- Clamps the last reducer of a robot wrist into its housing, and holds a removable seal carrier in front.
- Datum: the front face of the reducer's 90 mm flange; distances run forward.
- The housing's 90 H7 bore ends at 1.5 mm. Its nose is 96 mm across.
- Twelve M3 x 25 screws on an 82 mm circle pass this part and the 15 mm flange into the housing. Preload about 2 kN each.
- A 72 mm output turns through the middle.
- The seal carrier enters to 5.5 mm from the datum. It is 88.72 mm across for its first 3.2 mm, then widens to 89.92 mm. Its O-ring (1.5 mm cord) lies in a groove of 86.5 mm, at 6.4 to 8.4 mm.
- Three M3 set screws must hold the carrier at 11.9 mm, at 0°, 100° and 260°.
- The carrier comes off by hand. IP67. 1,000 a year.
- Both faces of the reducer's flange, toward the housing and toward this part, get a bead of flange sealant.

Mass at the end of an arm is dear, so the ring is aluminium, turned from 6061 tube. The screws allow it: 2,000 N on the 14.7 mm² under each M3 head is 136 MPa, which 6061-T6 bears.

A short spigot of 89.97 mm enters the housing's bore. The 96 mm body stays 0.8 mm off the nose, so the ring presses on the reducer and not on the housing. Water can enter that gap; the sealant on the reducer's flange stops it there. The screw heads are sunk 3.2 mm in the inner floor, out of the carrier's way.

The O-ring seals on a land of 88.8 mm, where it is squeezed by about 23 %. Ahead of the land the bore opens to 90 mm, and the set screws' holes come out there. The O-ring measures 89.5 mm on its carrier, so it passes their edges without touching. A 20° cone then leads it onto the land. That lets the carrier go in and out by hand without cutting the rubber.

CAD program (build123d, mm):

```python
"""Nose ring. z runs forward from the back of the reducer's 15 mm flange, so the brief's datum lies at z = 15."""

import math
from collections import namedtuple
from build123d import *

X = Vector(1, 0, 0)
Z = Vector(0, 0, 1)
CUT = Mode.SUBTRACT
LEAD_IN = 0.5
PLAY = 0.03  # off the diameter of a spigot
PITCH = {3: 0.5, 4: 0.7, 5: 0.8, 6: 1, 8: 1.25, 10: 1.5, 12: 1.75}
CLEARANCE = {3: 3.4, 4: 4.5, 5: 5.5, 6: 6.6, 8: 9, 10: 11}
HEAD = {3: (5.5, 2.5), 4: (7, 3), 5: (8.5, 4), 6: (10, 5), 8: (13, 6), 10: (16, 8), 12: (18, 10)}  # ISO 4762: diameter, key
Wave = namedtuple("Wave", "label name big big_length big_circle small length small_circle screw cup race bearing seal_at ratio rated limit grams")
WAVE_20 = Wave("Wave 20", "strain wave reducer size 20, 50:1, with output bearing, input bearings and input seal",
               90, 15, 82, 72, 36, 62, 3, 50, (74, 14.5), (30, 42, 7), 0, 50, 33, 73, 1150)
NOSE_RING = 96
NOSE_RING_LENGTH = 14.5
RING_RECESS = 9
RING_LAND = (88.8, 3)
RING_LEAD = 1.6


def plane(origin, up, across=X):
    return Plane(origin=origin, x_dir=across, z_dir=up)


def polar(radius, angle):
    return (radius * math.cos(math.radians(angle)), radius * math.sin(math.radians(angle)))


def circle_of(count, diameter, start=0.0):
    return [polar(diameter / 2, start + 360 * k / count) for k in range(count)]


def big_holes(w):
    return circle_of(12, w.big_circle, 15)


Side = namedtuple("Side", "plane features")
Recess = namedtuple("Recess", "name d top floor rough fit at sized lead", defaults=(0, False, (0, 0), True, LEAD_IN))  # rough: the hole that is there before
LineBore = namedtuple("LineBore", "name d top floor")  # a seat that was roughed from the far side is sized from this one
Spigot = namedtuple("Spigot", "name d outer top floor lead", defaults=(0,))  # a ring is cut away round d; lead: the length of a 30 degree lead-in
Rim = namedtuple("Rim", "name d cutter block top floor")  # cut to d all round, but for a block on -x
Pocket = namedtuple("Pocket", "name corners radius top floor")
Slot = namedtuple("Slot", "name points width top floor")
BackFace = namedtuple("BackFace", "name d top floor hole")  # the far end of a hole is faced through it
BackSeats = namedtuple("BackSeats", "name points d top floor hole")  # the same, for the seats of screws
Holes = namedtuple("Holes", "name kind points d top depth pitch", defaults=(None,))  # kind: drilled, tapped, reamed, flat or sunk


def tap_drill(h):
    """Diameter and depth of the hole that is drilled for a thread."""
    pitch = h.pitch or PITCH[h.d]
    return round(h.d - pitch + 0.001, 1), h.depth + 2.5 * pitch


def drill_point(d):
    return d / 2 / math.tan(math.radians(59))


def turned(points):
    """A solid of revolution about z from (radius, z) corners."""
    points = [p for p, q in zip(points, points[1:] + points[:1]) if math.dist(p, q) > 1e-6]
    return Solid.revolve(Face(Wire.make_polygon([(r, 0, z) for r, z in points])), 360, Axis.Z)


def rod(d, z0, z1, at=(0, 0)):
    return Solid.make_cylinder(d / 2, abs(z1 - z0), Plane((*at, min(z0, z1))))


def outline(points, radius=0):
    """A polygon with round corners; radius: one for all, or {index of the corner: radius}."""
    wire = Wire.make_polygon(points)
    face = Face(wire) if Face(wire).normal_at().Z > 0 else Face(Wire.make_polygon(points[::-1]))
    if not isinstance(radius, dict):
        return face.fillet_2d(radius, face.vertices()) if radius else face
    for k, r in radius.items():
        face = face.fillet_2d(r, [face.vertices().sort_by_distance((*points[k], 0))[0]])
    return face


def belt_shape(r0, r1, span):
    """Two circles, at the origin and at (span, 0), and the tangents that join them."""
    a = math.degrees(math.acos((r0 - r1) / span))
    p, q = Vector(*polar(r0, a)), Vector(*polar(r1, a)) + X * span
    low = lambda v: Vector(v.X, -v.Y)
    return Face(Wire([Edge.make_line(q, p), Edge.make_three_point_arc(p, (-r0, 0), low(p)), Edge.make_line(low(p), low(q)),
                      Edge.make_three_point_arc(low(q), (span + r1, 0), q)]))


def slot(start, end, width):
    way = Vector(*end) - Vector(*start)
    return Pos(*start) * Rot(0, 0, math.degrees(math.atan2(way.Y, way.X))) * belt_shape(width / 2, width / 2, way.length)


def sector(inner, outer, half, radius, middle=0):
    """A part of a ring, with round corners."""
    arcs = [Edge.make_three_point_arc(*(polar(r, middle + way * k * half) for k in (-1, 0, 1))) for r, way in ((outer, 1), (inner, -1))]
    face = Face(Wire([arcs[0], Edge.make_line(arcs[0] @ 1, arcs[1] @ 0), arcs[1], Edge.make_line(arcs[1] @ 1, arcs[0] @ 0)]))
    return face.fillet_2d(radius, face.vertices()) if radius else face


def prism(face, z0, z1):
    return Solid.extrude(face.moved(Pos(0, 0, z0)), Z * (z1 - z0))


def rim_end(f):
    """The angle from +x at which the cutter stops beside the block."""
    return 180 - math.degrees(math.asin((f.block + f.cutter) / (f.d + f.cutter)))


def cutters(f):
    """What a machined feature takes away."""
    if isinstance(f, Recess):
        r, c = f.d / 2, f.lead * f.fit
        return [Pos(*f.at) * turned([(0, f.floor), (r, f.floor), (r, f.top - c), (r + c, f.top), (0, f.top)])]
    if isinstance(f, Spigot):
        r, c = f.d / 2, f.lead * math.tan(math.radians(30))
        return [turned([(r, f.floor), (f.outer / 2, f.floor), (f.outer / 2, f.top), (r - c, f.top), (r, f.top - f.lead)])]
    if isinstance(f, Rim):
        ends = [rod(f.cutter, f.floor, f.top, polar((f.d + f.cutter) / 2, way * rim_end(f))) for way in (1, -1)]
        return [prism(sector(f.d / 2, f.d / 2 + f.cutter, rim_end(f), 0), f.floor, f.top), *ends]
    if isinstance(f, Slot):
        return [prism(slot(*f.points, f.width), f.floor, f.top)]
    if isinstance(f, Pocket):
        return [prism(outline(f.corners, f.radius), f.floor, f.top)]
    if isinstance(f, (BackFace, LineBore)):
        return [rod(f.d, f.floor, f.top)]
    if isinstance(f, BackSeats):
        return [rod(f.d, f.floor, f.top, p) for p in f.points]
    r, end = f.d / 2, f.top - f.depth
    if f.kind == "tapped":
        d, depth = tap_drill(f)
        shape = [(r, f.top), (r, end), (d / 2, end), (d / 2, f.top - depth), (0, f.top - depth - drill_point(d))]
    elif f.kind == "sunk":
        shape = [(r, f.top), (0, f.top - r)]
    else:
        shape = [(r, f.top), (r, end), (0, end - drill_point(f.d) * (f.kind != "flat"))]
    hole = turned([(0, f.top), *shape])
    return [Pos(*p) * hole for p in f.points]


def machine(*sides):
    """Cuts the features of these sides from the part that is being built."""
    for side in sides:
        for feature in side.features:
            add([side.plane * tool for tool in cutters(feature)], mode=CUT, clean=False)


Round = namedtuple("Round", "outside inside")


def stepped(z, *steps, bore=False, edge=LEAD_IN):
    """A profile from steps of (diameter, z at its end), with a chamfer on each edge that stands out."""
    way, points = -1 if bore else 1, []
    for k, (d, end) in enumerate(steps):
        rises = [way * (d - steps[n][0]) if 0 <= n < len(steps) else math.inf for n in (k - 1, k + 1)]
        first, last = (min(edge, rise / 4, (end - z) / 3) if rise > 0 and d else 0 for rise in rises)
        points += [(d - 2 * way * first, z), (d, z + first), (d, end - last), (d - 2 * way * last, end)]
        z = end
    return [p for p, q in zip(points, [None, *points]) if p != q]


def lathe(shape):
    """Revolves a turned piece's profile in the part that is being built."""
    inside = shape.inside or [(0, shape.outside[0][1]), (0, shape.outside[-1][1])]
    revolve(Plane.XZ * outline([(d / 2, z) for d, z in (*shape.outside, *reversed(inside))]), axis=Axis.Z)


def counterbored(top, points, thread, sunk, through, z=1):
    side = plane((0, 0, top), Z * z)
    return Side(side, [Holes("screw seats", "flat", points, HEAD[thread][0] + (0.6 if thread < 8 else 1), 0, sunk),
                       Holes("screws", "drilled", points, CLEARANCE[thread], -sunk, through - sunk + 0.5)])


RING_FRONT = WAVE_20.big_length + NOSE_RING_LENGTH
RING_FLOOR, HEAD_SUNK = RING_FRONT - RING_RECESS, 3.2
LAND_END = RING_FLOOR + RING_LAND[1]
NOSE_RING_SHAPE = Round(stepped(WAVE_20.big_length, (WAVE_20.big - PLAY, WAVE_20.big_length + 2.3), (NOSE_RING, RING_FRONT)),
                        [*stepped(WAVE_20.big_length, (WAVE_20.small + 1, RING_FLOOR), bore=True), (RING_LAND[0], RING_FLOOR), (RING_LAND[0], LAND_END),
                         (WAVE_20.big, LAND_END + RING_LEAD), (WAVE_20.big, RING_FRONT - LEAD_IN), (WAVE_20.big + 2 * LEAD_IN, RING_FRONT)])
NOSE_RING_HOLES = counterbored(RING_FLOOR, big_holes(WAVE_20), 3, HEAD_SUNK, RING_FLOOR - WAVE_20.big_length)
RING_SET_SCREW = 4
RING_SCREW_SEATS = [plane((*polar(NOSE_RING / 2, a), RING_FRONT - 2.6), polar(1, a), Z) for a in (0, 100, 260)]
NOSE_RING_JIG = [Side(seat, [Holes("set screw", "tapped", [(0, 0)], 3, 0, RING_SET_SCREW + 0.5)]) for seat in RING_SCREW_SEATS]

with BuildPart() as ring:
    lathe(NOSE_RING_SHAPE)
    machine(NOSE_RING_HOLES, *NOSE_RING_JIG)

result = ring.part
```
